A trim rail along the right flank of a drone ends loose at the front, and this block ties it to the nose. Datum: the outer end of the nose's forward screw stub.

- That stub is 6 mm across and points outboard. A second one ends 20 mm aft, 3 outboard and 1.5 up. Both have holes for 2.2 mm tapping screws.
- The nose's skin passes about 9 mm inboard of the datum at 15 ahead, and about 2 inboard at 6 aft.
- The rail starts 27 mm aft. It is 6 wide and 9 high, centred 9 outboard and 2 up; over its first 20 mm it climbs about 2 and moves out about 1. On top it has a seat for a 2.2 mm tapping screw, 5 mm across, at 32 aft and 8.9 up.
- A removable cover begins behind a seam that crosses 27 mm aft and leans back. It lifts up and aft past the block, and needs everything clear to 4.5 mm outboard.
- Handling knocks and spray only.
- Make 60 a year.

Holding the rail's end is the real task, so the rear of the block is a clasp: an outer wall, a floor under the rail and a 1.6 mm roof over its screw seat. One screw goes down through the roof. The inboard side stays open, because the cover has to pass there.

Ahead of the rail the block is solid and lies against the nose with a 0.3 mm gap. Two 6.6 mm sockets drop over the stubs and locate it; the screws enter from outside, with their heads sunk in 4.8 mm recesses over 2 mm of material.

The outer face moves 19 mm outboard from front to rear over a length of 62 mm, which leads the line of the nose toward the rail. It is flush with neither: the front end stands about 10 mm out from the skin, and the rear end about 7 mm out from the rail. With one face curved like the skin and holes from two directions, it is a natural piece for printing in PA12, in the same batch as other body pieces.

The model, in CadQuery:

```python
"""Nose block right, in the drone's frame: the nose points to -y, z is up, and the brief's datum lies at (-60, -212, 294.5)."""

import math
import cadquery as cq

SEAM = 0.3
SHELL_BLENDS = (2.5, 2.5, 0, 0, 0)  # at each crease; the brim and the two above it are crisp
SHELL = [  # floor edge, waist, brim, foot and edge of the crown, each from nose to tail
    [(7, -273, 256), (20, -264, 256), (37, -236, 255), (52, -195, 255), (57, -120, 255), (58, -20, 255), (57, 70, 255), (52, 135, 255), (36, 170, 255), (10, 180, 255)],
    [(8, -283, 281), (23, -275, 283), (40, -253, 288), (58, -206, 296), (67, -120, 300), (68, -20, 302), (66, 70, 298), (59, 140, 286), (40, 176, 275), (12, 186, 272)],
    [(8, -281, 288), (22, -273, 291), (38, -252, 299), (55, -205, 314), (65, -120, 325), (66, -20, 328), (64, 70, 323), (57, 140, 308), (39, 175, 293), (11, 183, 288)],
    [(6, -263, 298), (16, -257, 300), (28, -239, 306), (42, -201, 318), (51, -120, 330), (53, -20, 334), (52, 70, 331), (47, 137, 320), (33, 168, 306), (9, 175, 301)],
    [(4, -252, 319), (12, -247, 320), (23, -231, 323), (35, -197, 331), (40, -120, 346), (39, -20, 351), (38, 70, 349), (35, 130, 340), (24, 156, 331), (7, 163, 328)],
]
NOSE_SEAM = [(-187, 245), (-194, 262), (-185, 292), (-170, 321), (-167, 326), (-161, 336), (-150, 365)]
SIDE_RAIL = [(69, -185, 296.5), (71.5, -120, 303), (72.5, -50, 307), (72, 30, 306), (69, 100, 299), (64, 156, 291)]
NOSE_BLOCK = [(-227, 61, 289, 300), (-182, 76, 289, 305), (-165, 80, 290, 305)]  # y, outer face, bottom, top
BLOCK_SCREWS, RAIL_PIN = [(60, -212, 294.5), (63, -192, 296)], (69, -180, 305)


def outline(points, radius):
    """A polygon with rounded corners."""
    return cq.Sketch().polygon([*points, points[0]]).vertices().fillet(radius)


def across(points, half=100):
    """A side view (y, z), drawn right across the product."""
    return cq.Workplane("YZ").polyline(points).close().extrude(half, both=True)


def fair(points, steps):
    """A line from bow to stern that leaves and meets the centre almost square."""
    ends = [
        cq.Vector(1, 0.3, 0) * ((points[1] - points[0]).Length / (steps[1] - steps[0])),
        cq.Vector(-1, 0.3, 0) * ((points[-1] - points[-2]).Length / (steps[-1] - steps[-2])),
    ]
    return cq.Edge.makeSpline(points, tangents=ends, parameters=steps, scale=False)


def inset(lines, steps, wall):
    """The crease lines of the same body, one wall further in."""
    moved = []
    for j, line in enumerate(lines):
        edge, row = fair(line, steps), []
        for i, p in enumerate(line):
            along = edge.tangentAt(steps[i], mode="parameter")
            run = line[min(i + 1, len(line) - 1)] - line[max(i - 1, 0)]
            lid = cq.Vector(0, -run.z, run.y).normalized()
            below = along.cross(p - lines[j - 1][i]).normalized() if j else lid * -1
            above = along.cross(lines[j + 1][i] - p).normalized() if j + 1 < len(lines) else lid
            row.append(p - (below + above) * (wall / (1 + below.dot(above))))
        moved.append(row)
    return moved


def skin(creases, widths, wall):
    """The room inside a symmetric body planked between crease lines, each blended over its width."""
    steps = [0.0]
    for a, b in zip(creases[2], creases[2][1:]):
        steps.append(steps[-1] + math.dist(a, b))
    lines = inset([[cq.Vector(*p) for p in line] for line in creases], steps, wall)
    widths = [width and max(width - wall / 3, 1) for width in widths]

    def loop(points):
        side = fair(points, steps)
        bow, stern = [cq.Edge.makeLine(p, cq.Vector(-p.x, p.y, p.z)) for p in (points[0], points[-1])]
        return [side, stern, side.mirror("YZ"), bow]

    def set_back(line, toward, blend):
        return [p + (q - p) * min(blend / (q - p).Length, 0.4) for p, q in zip(line, toward)]

    def middle(line):
        spine = [cq.Vector(0, p.y, p.z) for p in line]
        return [spine[1], (spine[1] + spine[2]) * 0.5, *spine[2:-2], (spine[-2] + spine[-3]) * 0.5, spine[-2]]

    rows, blends = [middle(lines[0]), *lines, middle(lines[-1])], []
    for below, line, above, width in zip(rows, rows[1:], rows[2:], widths):
        if width:
            start, end = set_back(line, below, width), set_back(line, above, width)
            crown = [(a + p * 2 + b) * 0.25 for a, p, b in zip(start, line, end)]
            blends.append([loop(start), loop(crown), loop(end)])
        else:
            blends.append([loop(line)])

    faces = [cq.Face.makeRuledSurface(rim[0], rim[2]) for rim in (blends[0][0], blends[-1][-1])]
    for loops in blends:
        if len(loops) > 1:
            faces += cq.Solid.makeLoft([cq.Wire.assembleEdges(edges) for edges in loops]).Faces()
    for low, high in zip(blends, blends[1:]):
        faces += [cq.Face.makeRuledSurface(a, b) for a, b in zip(low[-1], high[0])]
    return cq.Solid.makeSolid(cq.Shell.makeShell(faces))


def shifted(line, y=0, z=0):
    return [(a + y, b + z) for a, b in line]


RAIL_SEAT = RAIL_PIN[2] - 1.6


def make_nose_block_left():
    sections = [
        outline([(45, low), (x, low), (x, high), (45, high)], 1.5).moved(cq.Location(cq.Vector(0, 0, -y)))
        for y, x, low, high in NOSE_BLOCK
    ]
    block = cq.Workplane("XZ").placeSketch(*sections).loft(ruled=True)
    block = block.cut(cq.Workplane(obj=skin(SHELL, SHELL_BLENDS, -SEAM)))

    x, y, _ = SIDE_RAIL[0]
    # it clasps the end of the side rail
    block = block.cut(
        cq.Workplane("XY").box(30, 30, 11.8, centered=False).translate((x + 4.3 - 30, y - 0.5, RAIL_SEAT - 11.8))
    )
    # the canopy passes here
    block = block.cut(
        across([*shifted(NOSE_SEAM[1:4], -SEAM), (y + 30, NOSE_SEAM[3][1]), (y + 30, NOSE_SEAM[1][1])], x - 4.5)
    )

    block = block.cut(cq.Workplane("XY", origin=RAIL_PIN).circle(2.5 / 2).extrude(-3))
    for p in BLOCK_SCREWS:
        px, py, pz = p
        block = block.cut(cq.Workplane("YZ", origin=p).circle(6.6 / 2).extrude(-10))
        seat = (px + 2, py, pz)
        block = block.cut(cq.Workplane("YZ", origin=seat).circle(2.5 / 2).extrude(-3))
        block = block.cut(cq.Workplane("YZ", origin=seat).circle(2.4).extrude(20))
    return block


part = make_nose_block_left()

result = part.mirror("YZ")
```
